- Outer side wall of a robot's welded tub; it carries three axle bearings. 100 a year.
- Datum: middle axle, x along the vehicle, y up.
- The floor, welded to its inner face, has its outer line through (±450, -13) and (±365, -50), bent with 7 mm outside radius. The wall's ends stand at x = ±450, its top at y = 112.
- Axles at (0, 0) and (±362, 5). Each bearing unit has two M12 bolts, 99 mm apart along x, and must come off from outside. 66 mm sprockets pass through with the axle.
- M8 bolts of two chain guides, at x = ±130, move from y = 17 to 55.
- Separate 1.9 mm sheet covers on the outer face close the guides' slots, under the bolts' washers, and the axles' ports, behind the bearing units.
- Brackets outside: M8 screws at y = 96, x = ±15, ±403 and ±433.
- Lid: M3 screws down into the top at x = ±75, ±210, ±345, ±418.
- A hand must reach the chains between axles.
- Up to 4.5 kN along x at a bearing; gravel, rain.

The wall is a flat plate with many holes, so I laser-cut it from 5052, which welds well and needs no tool.

The lid's screws set the thickness. An M3 thread in the edge of 6.35 mm plate keeps 1.7 mm on each side.

- **Axles:** 67 mm ports let the 66 mm sprockets through. Beside each are two 17 mm holes for clinched M12 nuts, so the bearing's bolts come out from outside with nobody holding a nut.
- **Brackets:** six 10.5 mm holes take clinched M8 nuts in the same way.
- **Guides:** upright slots 8.4 mm wide give their bolts the full 38 mm of travel.
- **Hand access:** a 104 × 96 mm window at (±230, 24) lies between guide slot and bearing bolts. Eight tapped M4 holes round each hold a cover; 6.35 mm gives them nine threads.

The lower corners have the floor's 7 mm radius, so the weld follows one line.

The part in build123d (millimetres):

```python
"""Outer wall."""

import math
from dataclasses import dataclass
from build123d import *

PITCH = {2: 0.4, 3: 0.5, 4: 0.7, 5: 0.8, 6: 1, 8: 1.25, 12: 1.75}  # metric coarse
TAP_DRILL = {3: 2.5, 4: 3.3, 5: 4.2, 6: 5, 8: 6.8, 12: 10.2}
WASHERS = {5: (10, 5.3, 1), 6: (12, 6.4, 1.6), 8: (16, 8.4, 1.6)}  # ISO 7089
WASHER = WASHERS[8]
CLINCH = {4: (5.4, 7.9, 2), 5: (6.4, 8.7, 2), 6: (8.7, 11, 4), 8: (10.5, 12.7, 5.5), 12: (17, 20.6, 8.5)}  # self-clinching nuts: hole, across, height
TUB_LENGTH = 900
TUB_BOTTOM, TUB_KNEE, TUB_TOP = 118, 155, 280
TUB_RAMP = 85  # run of the sloping ends of the floor
SHEET, WALL, BEND_R = 3.04, 6.35, 4
LID_SCREWS = (-418, -345, -210, -75, 75, 210, 345, 418)
CHAIN_PITCH = 12.7
CHAIN_PLATE = 12
SPROCKET_TEETH = 15
SPROCKET_R = CHAIN_PITCH / 2 / math.sin(math.pi / SPROCKET_TEETH)
AXLE_LINKS = 72
AXLE_PITCH = (AXLE_LINKS - SPROCKET_TEETH) * CHAIN_PITCH / 2
AXLE_DROP = 5  # the middle axle lies this much lower, and takes more of the weight in a turn
AXLE_SLOPE = math.degrees(math.asin(AXLE_DROP / AXLE_PITCH))
GUIDE_X = 130
GUIDE_D = 30
GUIDE_TRAVEL = (-36, 2)  # takes up 8 mm of an axle chain's 914
GUIDE_Y = SPROCKET_R + CHAIN_PLATE / 2 + GUIDE_D / 2 + 0.1
UNIT_BOLTS = 99
AXLE_PORT = 67
BAY_AT, BAY_WINDOW, BAY_LAP = (230, 24), (104, 96), 14  # a hand hole into the chain bay between each two axles
TYRE_R = 168
BRACKET_X = 418
BRACKET_SCREWS = [(-15, 264), (15, 264)]


def polar(r, angle, z=0.0):
    return Vector(r * math.cos(math.radians(angle)), r * math.sin(math.radians(angle)), z)


def point(place, *at):
    return (place * Pos(*at)).position


def way(place, *along):
    return point(place, *(along or (0, 0, 1))) - place.position


@dataclass(frozen=True)
class Bore:
    """A drilled hole, perhaps tapped, countersunk or reamed."""
    at: Vector
    along: Vector
    d: float
    depth: float
    tap: int = 0
    thread: float = 0
    sink: float = 0
    ream: bool = False
    through: bool = True
    pointed: bool = False

    def moved(self, place):
        return Bore(point(place, self.at), way(place, self.along), self.d, self.depth, self.tap, self.thread, self.sink, self.ream, self.through, self.pointed)

    def seat(self, lift=0.0):
        """Where a screw's head bears, so far above the mouth."""
        return Plane(origin=self.at - self.along * lift, z_dir=-self.along).location


def plain(at, along, d, depth, **more):
    return Bore(Vector(at), Vector(along).normalized(), d, depth, **more)


def tapped(at, along, m, length, through=False):
    return plain(at, along, TAP_DRILL[m], length if through else length + 2 * PITCH[m], tap=m, thread=length, through=through)


def drill(bores):
    """Cuts the holes from the part that is being built. Threads are plain, at their major diameter."""
    tools = []
    for b in bores:
        r = b.d / 2
        if b.tap:
            wall = [(b.tap / 2, -0.1), (b.tap / 2, b.thread)] + [(r, b.thread), (r, b.depth)] * (b.depth > b.thread)
        else:
            wall = [(b.sink / 2, -2), (b.sink / 2, 0), (r, b.sink / 2 - r), (r, b.depth)] if b.sink else [(r, 0), (r, b.depth)]
        tip = 0.3 * b.d if (b.ream or b.pointed) and not b.through else 0
        outline = Wire.make_polygon([(x, 0, z) for x, z in ((0, wall[0][1]), *wall, (0, b.depth + tip))])
        tools.append(Plane(origin=b.at, z_dir=b.along) * Solid.revolve(Face(outline), 360, Axis.Z))
    add(tools, mode=Mode.SUBTRACT)


def tub_line(inset):
    """The floor's corners in side view, so far inside its outer face."""
    slope = math.atan2(TUB_KNEE - TUB_BOTTOM, TUB_RAMP)
    half = [(TUB_LENGTH / 2 - TUB_RAMP - inset * math.tan(slope / 2), TUB_BOTTOM + inset),
            (TUB_LENGTH / 2 - inset, TUB_KNEE + inset * math.tan(math.pi / 4 - slope / 2)), (TUB_LENGTH / 2 - inset, TUB_TOP)]
    return [(-x, z) for x, z in reversed(half)] + half


AXLES = (-AXLE_PITCH, 0, AXLE_PITCH)
WALL_TOP = TUB_TOP - TYRE_R  # the walls are drawn about the middle axle


def on_axle_line(x):
    """The point of a wall that lies so far from the middle axle, on the line to the axle at that end."""
    return polar(x, math.copysign(AXLE_SLOPE, x))


UNIT_HOLES = [plain(on_axle_line(x) + Vector(s * UNIT_BOLTS / 2, 0), (0, 0, 1), CLINCH[12][0], WALL) for x in AXLES for s in (-1, 1)]
BAYS = [Vector(s * BAY_AT[0], BAY_AT[1]) for s in (-1, 1)]
BAY_SCREWS = [Vector(s * (BAY_WINDOW[0] + BAY_LAP) / 2, t * (BAY_WINDOW[1] + BAY_LAP) / 2) for s in (-1, 0, 1) for t in (-1, 0, 1) if s or t]
BAY_TAPS = [tapped(at + p + Vector(0, 0, WALL), (0, 0, -1), 4, WALL, True) for at in BAYS for p in BAY_SCREWS]
GUIDES = [on_axle_line(s * GUIDE_X) + Vector(0, GUIDE_Y) for s in (-1, 1)]


def slot(travel, width):
    """Along y, for a screw that may move between the two ends of travel."""
    with BuildSketch() as cut:
        with Locations((0, sum(travel) / 2)):
            SlotCenterToCenter(travel[1] - travel[0], width, rotation=90)
    return cut.sketch


def wall_outline(corners, port, overrun=0):
    """A side wall with its axle ports and the slots of the chain guides."""
    with BuildSketch() as wall:
        Polygon(*corners, align=None)
        fillet([v for v in wall.vertices() if v.Y < WALL_TOP - 1], BEND_R + SHEET)
        with Locations(*[on_axle_line(x) for x in AXLES]):
            Circle(port / 2, mode=Mode.SUBTRACT)
        with Locations(*GUIDES):
            add(slot((GUIDE_TRAVEL[0] - overrun, GUIDE_TRAVEL[1] + overrun), WASHER[1]), mode=Mode.SUBTRACT)
    return wall.sketch


def outer_wall_outline():
    with BuildSketch() as wall:
        add(wall_outline([(x, z - TYRE_R) for x, z in tub_line(0)], AXLE_PORT))
        with Locations(*BAYS):
            add(bay_window(), mode=Mode.SUBTRACT)
    return wall.sketch


def bay_window():
    with BuildSketch() as window:
        RectangleRounded(*BAY_WINDOW, 15)
    return window.sketch


BRACKET_HOLES = [plain((s * BRACKET_X + x, z - TYRE_R, 0), (0, 0, 1), CLINCH[8][0], WALL) for s in (-1, 0, 1) for x, z in BRACKET_SCREWS]
LID_TAPS = [tapped((x, WALL_TOP, WALL / 2), (0, -1, 0), 3, 8) for x in LID_SCREWS]
outline = outer_wall_outline()
thickness = WALL
bores = UNIT_HOLES + BRACKET_HOLES + BAY_TAPS + LID_TAPS

with BuildPart() as piece:
    extrude(outline, amount=thickness, dir=(0, 0, 1))
    if bores:
        drill(bores)

result = piece.part
```
